A 28 mm speaker of 6 g lies face down in a ring seat inside a toy, and something has to keep it there without buzzing. Its flat back is 15 mm across and level with the tops of two posts, 5.2 mm in diameter, which stand 17.3 mm to either side of its centre and take 2.6 mm tapping screws. Solder tags begin 10 mm above the centre and must stay free. The hold should be at least 5 N, to last through drops from 850 mm. The yearly need is 150,000.

Back and post tops are level, so a flat bar would only touch the speaker and might rattle. I put a pip 0.5 mm high in the middle of the bar; tightening the screws bows it by that much.

In ABS, 1.6 mm thick and 6 mm wide, with its ends held flat 34.6 mm apart, the force is 192EIδ/L³ = 192 × 2200 × 2.05 × 0.5 / 34.6³, about 10.4 N. The middle is widened to an 11 mm disc, which stiffens it further, by about a fifth, and still stays 4.5 mm short of the tags. But that is the force when new. ABS that stays bent loses about half of it over the years, so the hold starts at 10.4 × 1.2, about 12.5 N, and ends at about 6 N. A pip of 0.3 mm would end at 6.3 × 1.2 / 2, just under 4 N, more than 1 N short of the need. Holes of 2.9 mm clear the screws. A flat piece like this is injection moulded in a simple tool, with the pip on one face.

CAD program (FreeCAD, mm):

```python
"""Speaker clamp."""

import math
import FreeCAD as App
import Part
from FreeCAD import Vector

CLEAR_D = 2.9
SPEAKER_SCREW_X = 17.3
CLAMP_T, CLAMP_R = 1.6, 5.5

bar_r = 3
x = SPEAKER_SCREW_X
neck_x = math.sqrt(CLAMP_R**2 - bar_r**2)  # where the round middle meets the bar's sides

outline = Part.Wire([
    Part.LineSegment(Vector(-x, -bar_r, 0), Vector(-neck_x, -bar_r, 0)).toShape(),
    Part.Arc(Vector(-neck_x, -bar_r, 0), Vector(0, -CLAMP_R, 0), Vector(neck_x, -bar_r, 0)).toShape(),
    Part.LineSegment(Vector(neck_x, -bar_r, 0), Vector(x, -bar_r, 0)).toShape(),
    Part.Arc(Vector(x, -bar_r, 0), Vector(x + bar_r, 0, 0), Vector(x, bar_r, 0)).toShape(),
    Part.LineSegment(Vector(x, bar_r, 0), Vector(neck_x, bar_r, 0)).toShape(),
    Part.Arc(Vector(neck_x, bar_r, 0), Vector(0, CLAMP_R, 0), Vector(-neck_x, bar_r, 0)).toShape(),
    Part.LineSegment(Vector(-neck_x, bar_r, 0), Vector(-x, bar_r, 0)).toShape(),
    Part.Arc(Vector(-x, bar_r, 0), Vector(-x - bar_r, 0, 0), Vector(-x, -bar_r, 0)).toShape(),
])
clamp = Part.Face(outline).extrude(Vector(0, 0, CLAMP_T))

for hole_x in (-SPEAKER_SCREW_X, SPEAKER_SCREW_X):
    clamp = clamp.cut(Part.makeCylinder(CLEAR_D / 2, CLAMP_T + 2, Vector(hole_x, 0, -1)))

pin_h, pin_r = 0.5, 3 / 2
pin = Part.makeCone(pin_r + pin_h * math.tan(math.radians(30)), pin_r, pin_h, Vector(0, 0, 0), Vector(0, 0, -1))
clamp = clamp.fuse(pin).removeSplitter()  # bows the bar enough to hold when the ABS has relaxed

result = clamp
Part.show(result)
```
